One cross beam is needed for the rear of a 44 kg rover, where it ties two 30 mm round rails together and carries two sprung legs. From its middle (x rearward, y across, z up), the rails pass through along x at y = ±115, z = 7.5, each held by a 44 mm aluminium collar on both faces. A 65 mm square aluminium post is fixed rigidly under the middle. Struts swing on 6 mm screws along x at y = ±155, z = 21.5, and push up with 270 N. On top, at z = 32.5, sit a 65 mm square stop switch with M4 threads at (±20, -140) and a radio, 65 x 82, with M4 threads at (0, 88) and (0, 141). Two 7 mm motor cables cross along x at y = ±52, z = -7.5; their 19 mm plugs must draw back into the beam from its front face.

Rails, post, struts and two boxes all meet here, so the beam needs flat faces on every side and room inside. A 65 mm square tube with 3 mm walls gives both. It matches the post and the switch, and leaves 3 mm of flat above the 44 mm collars. 6061-T6 can be welded to post and collars.

Strength isn't the limit: 270 N x 122 mm over a section modulus of 14,700 mm³ is 2 MPa beside the post.

The tube is sawn to 350 mm, which leaves 20 mm beyond the strut screws. Rail holes of 30.2 and strut holes of 6.2 are drilled through both walls in line, so that rails and screws stand square. The cable holes are 22 mm, but 30 in the front wall, where a plug must pass inside a grommet. Under each 4.5 mm screw hole in the top, a 10 mm hole in the bottom lets in the M4 screw's 7 mm head and its key. The open ends have a 0.3 mm chamfer.

The part in build123d (millimetres):

```python
"""Rear beam."""

from collections import namedtuple
from build123d import *

PITCH = {3: 0.5, 4: 0.7, 5: 0.8, 6: 1.0, 8: 1.25}
CLEAR = {3: 3.4, 4: 4.5, 5: 5.5, 6: 6.6, 8: 9}
EDGE_BREAK = 0.3  # on the cut edges of pieces that are too large to tumble
BEAM, BEAM_WALL, BEAM_LONG, BEAM_TOP = 65, 3, 350, 430
BEAM_Z = BEAM_TOP - BEAM / 2
RAIL_Y = 115
RAIL_Z = 405
RAIL_HOLE = 30.2
LEAD_Y, LEAD_Z, LEAD_HOLE = 52, 390, 22  # where a wheel's cable crosses the beam; its plug passes the hole
PLUG_HOLE = 30  # in the front wall: a plug is drawn back into the beam through this hole's grommet
STOP_Y = -140
STOP_SCREWS = [(-20, STOP_Y), (20, STOP_Y)]
RADIO_SCREWS = [(0, 88), (0, 141)]
STRUT_TOP = (155, 419)
X = Vector(1, 0, 0)
Z = Vector(0, 0, 1)
Drilling = namedtuple("Drilling", "at way d depth kind through head pitch")


def holes(mouths, way, d, depth, kind="plain", through=True, head=None, pitch=None):
    return [Drilling(Vector(at), Vector(way), d, depth, kind, through, head, pitch or (PITCH[d] if kind == "tapped" else 0)) for at in mouths]


def pilot_drill(hole):
    """Diameter and full depth of the drill that opens a hole."""
    if hole.kind == "tapped":
        return round(hole.d - hole.pitch + 0.01, 1), hole.depth + 2 * hole.pitch
    if hole.kind == "reamed":
        return round(hole.d - 0.2, 1), hole.depth + 1
    return hole.d, hole.depth


def corners(profile):
    """A profile as (radius, z) points, with its chamfers cut."""
    points = [Vector(row[0] / 2, row[1]) for row in profile]
    out = []
    for k, row in enumerate(profile):
        beside = (points[k - 1], points[(k + 1) % len(points)])
        out += [points[k] + (p - points[k]).normalized() * row[2] for p in beside] if len(row) > 2 else [points[k]]
    return [(p.X, p.Y) for p in out]


def anticlockwise(points):
    turning = sum(a[0] * b[1] - b[0] * a[1] for a, b in zip(points, [*points[1:], points[0]]))
    return list(points) if turning > 0 else list(points)[::-1]


def half_section(profile):
    with BuildSketch(Plane.XZ) as section:
        Polygon(*anticlockwise(corners(profile)), align=None)
    return section.sketch


def drill(some):
    """Cuts holes in the piece that is being built."""
    for hole in some:
        core, deep = pilot_drill(hole)
        rows = [(0, 0), (hole.d, 0)]
        if hole.head:
            wide, low = hole.head
            rows = [(0, 0), (wide, 0), (wide, low), (hole.d, low)] if low else [(0, 0), (wide, 0), (hole.d, (wide - hole.d) / 2)]
        rows.append((hole.d, hole.depth))
        if hole.through or hole.kind == "flat":
            rows.append((0, hole.depth))
        else:
            rows += [(core, hole.depth), (core, deep)] * (deep > hole.depth) + [(0, deep + 0.3 * core)]
        revolve(Plane(hole.at, z_dir=hole.way).location * half_section(rows), Axis(hole.at, hole.way), mode=Mode.SUBTRACT)


BEAM_LEADS = holes([(BEAM / 2, s * LEAD_Y, LEAD_Z - BEAM_Z) for s in (-1, 1)], -X, LEAD_HOLE, BEAM)
BEAM_PLUGS = holes([(-BEAM / 2, h.at.Y, h.at.Z) for h in BEAM_LEADS], X, PLUG_HOLE, BEAM_WALL)
BEAM_HOLES = holes([(BEAM / 2, s * STRUT_TOP[0], STRUT_TOP[1] - BEAM_Z) for s in (-1, 1)], -X, 6.2, BEAM) + BEAM_LEADS
BEAM_RAILS = holes([(BEAM / 2, s * RAIL_Y, RAIL_Z - BEAM_Z) for s in (-1, 1)], -X, RAIL_HOLE, BEAM)
BEAM_MOUNTS = holes([(x, y, BEAM / 2) for x, y in STOP_SCREWS + RADIO_SCREWS], -Z, CLEAR[4], BEAM_WALL)
BEAM_ACCESS = holes([(x, y, -BEAM / 2) for x, y in STOP_SCREWS + RADIO_SCREWS], Z, 10, BEAM_WALL)
some = BEAM_MOUNTS + BEAM_ACCESS + BEAM_PLUGS

with BuildPart() as tube:
    with BuildSketch(Plane.XZ):
        Rectangle(BEAM, BEAM)
        Rectangle(BEAM - 2 * BEAM_WALL, BEAM - 2 * BEAM_WALL, mode=Mode.SUBTRACT)
    extrude(amount=BEAM_LONG / 2, both=True)
    chamfer(tube.faces().filter_by(Axis.Y).edges(), EDGE_BREAK)
    drill(BEAM_HOLES + BEAM_RAILS + some)

result = tube.part
```
